A telescopic column under a ceiling carriage carries an X-ray head, and this is its fixed outer tube, seen by everyone in the room. Heights are from the top of the carriage's deck, which has an eight-sided opening 195 mm across flats. Two steel plates, 194 mm apart, grip the tube at 0 and 180 degrees; each has M6 clearance holes 29 mm to either side of its middle, at 18, 56 and 94 mm. Rope sheaves turn down to 119 mm. The moving tube inside is eight-sided, 168 mm across flats and 603 mm long, and travels 440 mm. Its 16 mm rollers straddle guide bars 12 mm wide and 7 mm thick, due at 45, 135 and 270 degrees with their inner faces 86 mm from the axis, in two rows 138 mm apart. Stops at 0 degrees end its travel. The rope that carries the tube inside the moving one starts at a flat M4 terminal inside the wall at 180 degrees, 15 mm from its middle toward 270 degrees and 371 mm below the deck's top. Head and braking together bring up to about 500 N m. 80 are made a year.

I extrude it in 6063, 194 mm across flats to fill the space between the plates, with a 5 mm wall and 7 mm outer corners, and powder coat it white. It is 603 mm long: 440 mm of travel, and enough overlap for both roller rows. Its top lies 112 mm above the deck, 7 mm under the sheaves.

The plates' twelve M6 screws would find only 5 mm of thread in the wall. Four inside ribs, 10 mm wide, double that to 10 mm and still stay 3 mm off the moving tube. With the head out sideways, 250 N m a plate put about 1.1 kN on a corner screw.

Three 1 mm grooves bed the guide bars, so that the rollers' side push does not hang on the bars' M4 screws. A 1.5 mm pad thickens the wall for the stops. Three 12 mm holes give access to the inner tube's eccentric rollers, and one M4 hole takes a rope terminal.

The part in CadQuery (millimetres):

```python
"""Tube outer section, upright; z = 0 is its lower end, 491 mm below the top of the deck."""

import math
import cadquery as cq

CLEARANCE = {4: 4.5, 6: 6.6}
SUNK_HEAD = 2.24  # times the thread's diameter
DECK_Z = 2653
SECTION_FLATS = 194
SECTION_WALL = 5
STAGE_STROKE, COLUMN_TOP = 440, 2765
SECTION_LENGTH = 603
STOP_PAD, RIB, RIB_Y = 1.5, 5, 29  # thicker wall under threads
BAR_W = 12
BAR_BED = 1
BAR_SCREWS = 4
COLUMN_ROLLER_D = 16
KEY_HOLE_D = 12
KEY_HOLE_Z = 190
STOP, STOP_SCREW_PITCH, STOP_LOW_Z = (6, 20, 30), 16, 35  # steel blocks on the walls, which meet with their ends; their screws work in shear and get 2.5 N m
PULLEY_D = 32
SYNC_LOW_Z = 120
ROPE_OFFSET = 6  # a pulley stands askew, so that its rope falls on each side of the wall


def ring(count, diameter, start=0):
    turns = [math.radians(start + 360 * k / count) for k in range(count)]
    return [(diameter / 2 * math.cos(t), diameter / 2 * math.sin(t)) for t in turns]


INSIDE = SECTION_FLATS / 2 - SECTION_WALL
COLUMN_SCREW_Z = [SECTION_LENGTH + DECK_Z - COLUMN_TOP + z for z in (18, 56, 94)]
ROLLER_FACES = (270, 45, 135)  # each stage runs on three faces, in turn
STOP_Z = (STOP_LOW_Z, STOP_LOW_Z + STAGE_STROKE + 2 * STOP[2])
BAR_SCREW_Z = [30 + (SECTION_LENGTH - 60) * k / (BAR_SCREWS - 1) for k in range(BAR_SCREWS)]
PULLEY_SKEW = math.asin(2 * ROPE_OFFSET / PULLEY_D)
ROPE_SIDE = PULLEY_D / 2 * math.cos(PULLEY_SKEW)


def octagon(flats, radius):
    return (
        cq.Workplane("XY")
        .polyline(ring(8, flats / math.cos(math.pi / 8), 22.5))
        .close()
        .extrude(SECTION_LENGTH)
        .edges("|Z")
        .fillet(radius)
    )


def pad(height, half, middle=0):
    """A thicker strip inside the wall at +x, rooted 1 mm deep in it."""
    low, high = middle - half, middle + half
    return (
        cq.Workplane("XY")
        .polyline([
            (INSIDE + 1, low - 1.5),
            (INSIDE, low - 1.5),
            (INSIDE - height, low),
            (INSIDE - height, high),
            (INSIDE, high + 1.5),
            (INSIDE + 1, high + 1.5),
        ])
        .close()
        .extrude(SECTION_LENGTH)
        .edges("|Z and <X")
        .fillet(1)
    )


def outer_face(angle):
    """The workplane on an outer face, looking outward; its x runs sideways and its y up."""
    c, s = math.cos(math.radians(angle)), math.sin(math.radians(angle))
    r = SECTION_FLATS / 2
    return cq.Workplane(cq.Plane(origin=(r * c, r * s, 0), xDir=(-s, c, 0), normal=(c, s, 0)))


def sunk(body, angle, points, thread, depth):
    """Clearance holes, countersunk for ISO 10642."""
    return (
        body.copyWorkplane(outer_face(angle))
        .pushPoints(points)
        .cskHole(CLEARANCE[thread], SUNK_HEAD * thread, 90, depth)
    )


def make_tube_outer_section():
    body = octagon(SECTION_FLATS, 7).cut(octagon(2 * INSIDE, 3))

    # thicker under the stops and the column's screws
    body = body.union(pad(STOP_PAD, STOP[1] / 2 + 2))
    for y in (-RIB_Y, RIB_Y):
        rib = pad(RIB, 5, y)
        body = body.union(rib).union(rib.rotate((0, 0, 0), (0, 0, 1), 180))

    # grooves, screws and key holes of the bars
    groove = (
        cq.Workplane("XY")
        .box(2 * BAR_BED, BAR_W + 0.1, SECTION_LENGTH, centered=(True, True, False))
        .translate((INSIDE, 0, 0))
    )
    for angle in ROLLER_FACES:
        body = body.cut(groove.rotate((0, 0, 0), (0, 0, 1), angle))
        body = sunk(body, angle, [(0, z) for z in BAR_SCREW_Z], 4, SECTION_WALL)
        body = (
            body.copyWorkplane(outer_face(angle))
            .pushPoints([((BAR_W + COLUMN_ROLLER_D) / 2, KEY_HOLE_Z)])
            .hole(KEY_HOLE_D, SECTION_WALL)
        )

    # stop blocks
    stop_points = [(0, z + dz) for z in STOP_Z for dz in (-STOP_SCREW_PITCH / 2, STOP_SCREW_PITCH / 2)]
    body = sunk(body, 0, stop_points, 6, SECTION_WALL + STOP_PAD)

    # rope terminal, where the rope of the next section starts
    body = sunk(body, 180, [(ROPE_SIDE, SYNC_LOW_Z)], 4, SECTION_WALL)

    # column screws
    for angle in (0, 180):
        body = (
            body.copyWorkplane(outer_face(angle))
            .pushPoints([(y, z) for y in (-RIB_Y, RIB_Y) for z in COLUMN_SCREW_Z])
            .hole(6, SECTION_WALL + RIB)
        )
    return body


result = make_tube_outer_section()
```
